A robot's forearm turns ±170° and must meet a cushioned stop one degree later. Design the piece on the turning side. 300 a year.

Datum: the forearm axis, on the rear face of the reducer's turning flange, which is Ø110. Twelve M4 × 30 on Ø102 go through it into the forearm, 30° apart. You may use two neighbours; at least 9 mm of thread must stay engaged, and they now have 12 mm. A 5 mm hardened pin stands 5 mm out of the face, midway between those two.

The standing stop is opposite at zero: a steel slide, which gives way by up to 15° either way against polyurethane bars. It covers ±5.5° about its middle and radii of 49.2 to 56.1 mm, and its top is 8 mm from the flange's face. The housing's floor is 16 mm from that face. The space between the reducer's case and the housing's wall runs from radius 42.5 to 57 mm.

The blow reaches 180 Nm at up to 450°/s.

The blow is 180 Nm / 0.0527 m = 3.4 kN on a very small piece, so it is milled from quenched and tempered 42CrMo4.

A curved foot, 11 mm wide and 7 mm high, follows the screw circle and fits between case and wall. Two of the forearm's own screws hold it. Their heads are sunk and clamp only 3 mm of steel, so 9 mm of thread stays engaged. A hole for the pin takes the side force off the screws.

The dog stands 8 mm above the foot, 15 mm in all, and ends 1 mm from the floor. It overlaps the standing stop by 7 mm. Its flanks are radial, 3.5° to either side, so they meet flat: 180 − 5.5 − 3.5 = 171°.

At its root the dog is 6.2 × 11 mm. With the force 4.5 mm above that, it bends with about 215 MPa, which this steel stands easily.

The model, in build123d:

```python
"""Stop block. Drawn about the forearm axis, on +x, with z = 0 on the flange's face and z toward the housing's floor: a curved foot, and a dog with radial flanks."""

import math
from typing import NamedTuple
from build123d import *

PITCH = {3: 0.5, 4: 0.7, 5: 0.8, 6: 1, 8: 1.25, 10: 1.5, 12: 1.75, 16: 2}
CLEARANCE = {3: 3.4, 4: 4.5, 5: 5.5, 6: 6.6, 8: 9, 16: 18}
COUNTERBORE = {3: 6, 4: 8, 8: 16}
DOWEL_D = 6
DOWEL_DEPTH = 9


def polar(radius, angle):
    return radius * math.cos(math.radians(angle)), radius * math.sin(math.radians(angle))


class Bolts(NamedTuple):
    """A set of screws: thread, length, the thickness under their heads, and their places on the joint face."""
    d: int
    length: float
    grip: float
    spots: tuple

    @property
    def thread_depth(self):
        return round(self.length - self.grip + 2 * PITCH[self.d], 1)

    @property
    def drill_depth(self):
        return round(self.thread_depth + 2 * PITCH[self.d], 1)


BLOCK_R, BLOCK_SPAN, BLOCK_WIDTH, BLOCK_FOOT, DOG_ANGLE, DOG_HEIGHT = 51, 15, 11, 7, 3.5, 8
BLOCK_BOLTS = Bolts(4, 12, 3, tuple(polar(BLOCK_R, side * BLOCK_SPAN) for side in (-1, 1)))  # the forearm's own M4 x 30; the length of 12 is not used
STOP_PIN = (5, 30)
STOP_PIN_DEPTH = 5


def level(z, x=0, y=0):
    return Plane((x, y, z), x_dir=(1, 0, 0), z_dir=(0, 0, 1))


def back(plane, z=0):
    """The face z along a plane's normal that looks the other way."""
    return Plane(plane.offset(z).origin, x_dir=plane.x_dir, z_dir=-plane.z_dir)


def on(plane, spot):
    """The plane with its origin moved to a spot on it."""
    return Plane(plane.from_local_coords(spot), x_dir=plane.x_dir, z_dir=plane.z_dir)


def turned(points, plane=Plane.XY):
    """A solid of revolution about the plane's normal, from (radius, height) corners; a third number rounds that corner."""
    with BuildPart() as solid:
        revolve(outline(points, Plane.XZ), Axis.Z)
    return plane.location * solid.part


def outline(points, plane=Plane.XY):
    """A polygon; a third number at a corner is its radius."""
    with BuildSketch() as sketch:
        Polygon(*(point[:2] for point in points), align=None)
        for x, y, radius in (point for point in points if len(point) > 2 and point[2]):
            fillet(sketch.vertices().sort_by_distance((x, y, 0))[0], radius)
    face = sketch.face()
    return plane.location * (face if face.normal_at().Z > 0 else -face)


def rod(d, start, end, plane=Plane.XY):
    return Solid.make_cylinder(d / 2, abs(end - start), plane.offset(min(start, end)))


def each(solid, plane, spots):
    return [on(plane, spot).location * solid for spot in spots]


def cleared(bolts, plane, sunk=0):
    """Clearance holes above a joint face, with counterbores of that depth."""
    holes = each(rod(CLEARANCE[bolts.d], 0, bolts.grip), plane, bolts.spots)
    return holes + (each(rod(COUNTERBORE[bolts.d], bolts.grip, bolts.grip + sunk), plane, bolts.spots) if sunk else [])


def dowel_holes(plane, spots, depth=DOWEL_DEPTH, d=DOWEL_D):
    """Reamed, with room for the reamer's lead."""
    r, drilled = d / 2, round(d - 0.2, 1) / 2
    return each(turned(((0, 0), (r, 0), (r, -depth), (drilled, -depth), (drilled, -depth - 1), (0, -depth - 1 - d / 6))), plane, spots)


def arc_slot(radius, span, width):
    """A round-ended slot along a circle about the origin, between two angles."""
    with BuildSketch() as sketch:
        SlotArc(CenterArc((0, 0), radius, span[0], span[1] - span[0], mode=Mode.PRIVATE), width)
    face = sketch.face()
    return face if face.normal_at().Z > 0 else -face


def block_outline():
    return arc_slot(BLOCK_R, (-BLOCK_SPAN, BLOCK_SPAN), BLOCK_WIDTH)


with BuildPart() as block:
    extrude(block_outline(), BLOCK_FOOT)
    with BuildSketch(level(BLOCK_FOOT)):
        add(block_outline())
        add(outline(((0, 0), polar(2 * BLOCK_R, -DOG_ANGLE), polar(2 * BLOCK_R, DOG_ANGLE))), mode=Mode.INTERSECT)
    extrude(amount=DOG_HEIGHT)
    add(cleared(BLOCK_BOLTS, Plane.XY, sunk=BLOCK_FOOT) + dowel_holes(back(Plane.XY), [(BLOCK_R, 0)], STOP_PIN_DEPTH + 0.5, STOP_PIN[0]), mode=Mode.SUBTRACT)

result = block.part
```
